- It does two jobs on a rotary table's worm drive: it carries the fixed scale beside a turning dial, and passes a lever's pull to the sleeve it sits on.
- Datum: the axis of the sleeve's neck, 5 mm from the one that the sleeve turns about, and the sleeve's end face. The neck is 35.96 mm across, with a flat 1 mm deep.
- The dial starts 0.3 mm beyond the end face. It is 86 mm across, with 240 divisions of one minute; 15 seconds must be readable.
- The lever screws in radially, M8, 12 mm long, at 90 degrees to the flat. The operator looks at a point 55 degrees from the lever, on the side away from the flat.
- Hand pull: 100 N, 81 mm from the axis.
- Room: 44 mm radius, 14 mm back from the end face.
- Coolant. 400 a year.

To read 15 seconds against a dial marked in minutes, the collar needs a vernier. Six divisions span eleven minutes, so each is ten seconds short of two dial divisions. I engrave six either way from zero, as V cuts 0.2 mm deep at the edge next to the dial. The collar is 86 mm across so that both scales lie level.

It is 12 mm thick, which leaves 2 mm on each side of the lever's M8 thread and stays within the 14 mm of room. The 36 mm bore slides over the neck. A long M6 set screw goes in from the rim at 90 degrees to the lever and bears on the flat, so a pull of 8 N m turns the sleeve and not just the collar.

Free-cutting steel turns and engraves cleanly, and nothing here needs more strength. Blackening slows rust and cuts glare. It also turns the cuts as black as the rim, which alone would make them hard to read, so I fill them with white enamel afterwards. It is a two-part enamel, because coolant can soften plain paint. The rim is degreased first, so that the enamel holds, and wiped clean while it is wet; the collar is oiled only when the enamel has set.

CAD program (build123d, mm):

```python
"""Vernier collar. z = 0 is its back; the sleeve's end face is at z = 12, towards the dial. The lever is on +x."""

from build123d import *

PITCH = {5: 0.8, 6: 1, 8: 1.25, 10: 1.5, 12: 1.75}
EDGE = 0.5
TAP_BEYOND = 2
TICK_DEPTH, TICK_LENGTHS = 0.2, (3, 4.5, 6)  # common lines, every third; the last isn't used here
SLEEVE_NECK_D = 36
DIAL_D = 86
COLLAR_T = 12
VERNIER_ANGLE = -55
MINUTES = 240
SHIFT_LEVER = dict(d=8, ball=13, reach=38, tail=12, play=0)  # its tail is threaded
DOWN = (Align.CENTER, Align.CENTER, Align.MAX)


def stepped(z, *steps):
    """(r, z) outline of a shaft from z through (diameter, end) steps, with its outer corners chamfered."""
    points, sizes = [], [0, *(d for d, _ in steps), 0]
    for before, (d, end), after in zip(sizes, steps, sizes[2:]):
        a, b = (EDGE if d - other >= 4 * EDGE else (d - other) / 2 for other in (before, after))
        points += [(d / 2 - a, z), (d / 2, z + a)] if a > 0 else [(d / 2, z)]
        points += [(d / 2, end - b), (d / 2 - b, end)] if b > 0 else [(d / 2, end)]
        z = end
    return list(dict.fromkeys(points))


def bored(z, *steps):
    """(r, z) outline of a bore from z through (diameter, end) steps, with both mouths chamfered."""
    points = [(steps[0][0] / 2 + EDGE, z)]
    z += EDGE
    for d, end in steps:
        points += [(d / 2, z), (d / 2, end)]
        z = end
    return points[:-1] + [(d / 2, z - EDGE), (d / 2 + EDGE, z)]


def turned(outside, inside=None, mode=Mode.ADD):
    """Revolves what lies between two outlines. A third number in a point is the radius of the arc that ends there."""
    points = outside + (inside or [(0, outside[0][1]), (0, outside[-1][1])])[::-1]
    with BuildSketch(Plane.XZ) as section:
        with BuildLine():
            for a, b in zip(points, points[1:] + points[:1]):
                RadiusArc(a[:2], b[:2], b[2]) if len(b) == 3 else Line(a[:2], b)
        make_face()
    revolve(section.sketch, Axis.Z, mode=mode)


def core_d(d, pitch=None):
    return round(d - (pitch or PITCH[d]), 1)


def hole(d, depth):
    Cylinder(d / 2, depth, align=DOWN, mode=Mode.SUBTRACT)


def tapped(d, depth):
    """A blind thread, drilled two pitches deeper than it is tapped."""
    hole(d, depth)
    hole(core_d(d), depth + 2 * PITCH[d])


def radial(r, angle, z):
    """A place on a cylinder about z, looking outward."""
    return Rot(0, 0, angle) * Pos(r, 0, z) * Rot(0, 90, 0)


def tick_section(d):
    return [(d / 2 - TICK_DEPTH, 0), (d / 2 + TICK_DEPTH, -2 * TICK_DEPTH), (d / 2 + TICK_DEPTH, 2 * TICK_DEPTH)]


def engrave(d, z, way, ticks):
    """V ticks (angle, length) on a rim, from its edge at z."""
    with BuildSketch(Plane.XY.offset(z - way)) as vee:
        Polygon(*tick_section(d), align=None)
    add([Solid.extrude(vee.sketch.face(), (0, 0, way * (length + 1))).rotate(Axis.Z, angle) for angle, length in ticks], mode=Mode.SUBTRACT)


# after blackening, the cuts are filled with white enamel
VERNIER = (DIAL_D, COLLAR_T, -1, [(k * 11 / 6 * 360 / MINUTES + VERNIER_ANGLE, TICK_LENGTHS[k % 3 == 0]) for k in range(-6, 7)])
COLLAR_OUT, COLLAR_IN = stepped(0, (DIAL_D, COLLAR_T)), bored(0, (SLEEVE_NECK_D, COLLAR_T))
SHIFT_SEAT, COLLAR_SCREW_SEAT = (radial(DIAL_D / 2, angle, COLLAR_T / 2) for angle in (0, 90))

with BuildPart() as collar:
    turned(COLLAR_OUT, COLLAR_IN)
    with Locations(SHIFT_SEAT):
        tapped(SHIFT_LEVER["d"], SHIFT_LEVER["tail"] + TAP_BEYOND)
    with Locations(COLLAR_SCREW_SEAT):
        hole(6, DIAL_D / 2)
    engrave(*VERNIER)

result = collar.part
```
